- Joins a camera housing to the end of a tilting shaft on a robot's head.
- Datum: the head's end face, round, 57 mm in radius. It stands still; the piece turns beside it and may not rub.
- Shaft: 25 mm, ending at 24 mm, with a key 8 x 7 x 16 centred at 11 mm. The joint must come apart for service and may not creep along the shaft.
- Housing: its flat side lies at 20 mm, with a 25 mm bore, 4 mm deep, on whose floor the shaft ends. That wall is 7 mm thick, with four M5 threads at a radius of 33 mm and a 4 mm dowel hole at the same radius. Once the housing is closed, its inside can't be reached.
- Load: a 200 N push on the housing's end, 112 mm from the axis, twists the joint with 22 N m.
- Seen from outside; damp air.
- Needed: 120 a year.

There are 20 mm between head and housing. One is left as running clearance, so the piece is a disc 19 mm thick, turned from 6061 and parted off. It narrows from 112 mm beside the head to 94 mm at the housing.

The screws must come from the head's side, before the piece goes onto the shaft. A ring-shaped pocket, 10 mm deep, hides their heads and saves 0.14 kg. The 9 mm web left under it, with the housing's 7 mm wall, suits M5 x 16 screws. A 4 mm dowel fixes the angle.

The keyway is broached right through. At 22 N m the key pushes with 22 / 0.0125 = 1.8 kN on 8 x 3 mm, 75 MPa, well within 6061-T6. An M6 set screw, reached through a hole in the rim, presses on the key and stops the piece from creeping.

The part in CadQuery (millimetres):

```python
"""Shoulder. z = 0 is its face beside the head, 1 mm from the head's end face; z points to the housing."""

import cadquery as cq

PRESS = 0.02
KEY = (8, 7, 16, 4)
SHAFT_D = 25
PIN_D = 4
PIN_HOLE = PIN_D - PRESS
SHOULDER_T = 19
SHOULDER_BOLT_R = 33
SHOULDER_POCKET = (24, 47, 10)
SET_SCREW_Z = 5.5
SHOULDER = [(SHAFT_D / 2, 0), (56, 0), (53.5, 11), (47, SHOULDER_T), (SHAFT_D / 2, SHOULDER_T)]
CLEAR = {3: 3.4, 4: 4.5, 5: 5.5, 6: 6.6, 8: 9}


def keyway(bore, key):
    """How far a hub's keyway reaches from the axis (DIN 6885)."""
    return bore / 2 + key[1] - key[3] + 0.3


SHOULDER_TOP = cq.Workplane("XY", origin=(0, 0, SHOULDER_T))
SHOULDER_SIDE = cq.Workplane("YZ", origin=(SHOULDER[1][0], 0, SET_SCREW_Z))

body = (
    cq.Workplane("XZ")
    .polyline(SHOULDER)
    .close()
    .revolve(360, (0, 0, 0), (0, 1, 0))
    .edges(cq.selectors.RadiusNthSelector(2))
    .fillet(20)
    .faces(">Z")
    .edges(cq.selectors.RadiusNthSelector(1))
    .fillet(2)
    .faces(">Z")
    .edges(cq.selectors.RadiusNthSelector(0))
    .chamfer(0.5)
    .faces("<Z")
    .edges()
    .chamfer(0.5)
)

hub, rim, depth = SHOULDER_POCKET
pocket = cq.Workplane("XY").circle(rim).circle(hub).extrude(depth)
key_slot = (
    cq.Workplane("XY")
    .center(10, 0)
    .rect(2 * keyway(SHAFT_D, KEY) - 20, KEY[0])
    .extrude(SHOULDER_T)
)

shoulder = (
    body.cut(pocket)
    .cut(key_slot)
    .copyWorkplane(SHOULDER_TOP)
    .polarArray(SHOULDER_BOLT_R, 45, 360, 4)
    .hole(CLEAR[5])
    .copyWorkplane(SHOULDER_TOP)
    .pushPoints([(0, SHOULDER_BOLT_R)])
    .hole(PIN_HOLE)
    .copyWorkplane(SHOULDER_SIDE)
    .pushPoints([(0, 0)])
    .hole(CLEAR[6], SHOULDER[1][0] - rim + 1)
    .copyWorkplane(SHOULDER_SIDE)
    .pushPoints([(0, 0)])
    .hole(6, SHOULDER[1][0] - SHAFT_D / 2)
)

result = shoulder
```
